We need the base of a removable trailer hitch for a small field robot, 60 a year. Take the plate's centre as datum, x across, y up.

It sits on a flat steel face, 84 mm square, with four M8 threads at (±30,±30). Our mechanics take it off to mount implements. On its outer side it carries two steel eyes, each 28 mm wide and 5 mm thick, centred on x 0. The upper eye spans y -12.5 to -7.5, the lower one y -34.5 to -29.5. They hold a vertical pin 28 mm out from the plate.

The trailer pulls straight back with up to 400 N, midway between the eyes at y -21, and its tongue presses down with up to 100 N. The hitch lives outdoors in mud and rain.

The eyes are steel and carry the whole pull, so I make the plate of S235 and weld them on. It is laser cut from 5 mm sheet, the same gauge as the eyes, which suits an even weld.

The outline is 84 mm square to match the face behind it, with corners of 6 mm radius. Four 9 mm holes on the 60 mm square clear the M8 bolts.

To size it, I treat the strip below the window as a beam between the bolt columns: 400 N x 60 / 4 = 6 N m on a section 43 x 5 mm, which gives about 33 MPa. Coated mild steel has ample reserve there.

The window, 36 x 32 mm and centred 17 mm up, ends 8.5 mm above the upper eye, so it takes nothing from the loaded strip or the weld.

The model, in CadQuery:

```python
"""Clevis plate."""

import cadquery as cq

HITCH_W = 84
HITCH_SQUARE = 60
EYE_T = 5
CLEVIS_WINDOW, CLEVIS_WINDOW_UP = (36, 32), 17
CLEAR = {3: 3.4, 3.5: 3.8, 4: 4.5, 5: 5.5, 6: 6.6, 8: 9}  # clearance holes


def corners(a, b):
    return [(a, b), (-a, b), (-a, -b), (a, -b)]


window = (
    cq.Workplane("XY")
    .center(0, CLEVIS_WINDOW_UP)
    .rect(*CLEVIS_WINDOW)
    .extrude(EYE_T)
    .edges("|Z")
    .fillet(6)
)

plate = (
    cq.Workplane("XY")
    .rect(HITCH_W, HITCH_W)
    .extrude(EYE_T)
    .edges("|Z")
    .fillet(6)
    .cut(window)
)

holes = (
    cq.Workplane("XY")
    .pushPoints(corners(HITCH_SQUARE / 2, HITCH_SQUARE / 2))
    .circle(CLEAR[8] / 2)
    .extrude(EYE_T)
)

result = plate.cut(holes)
```
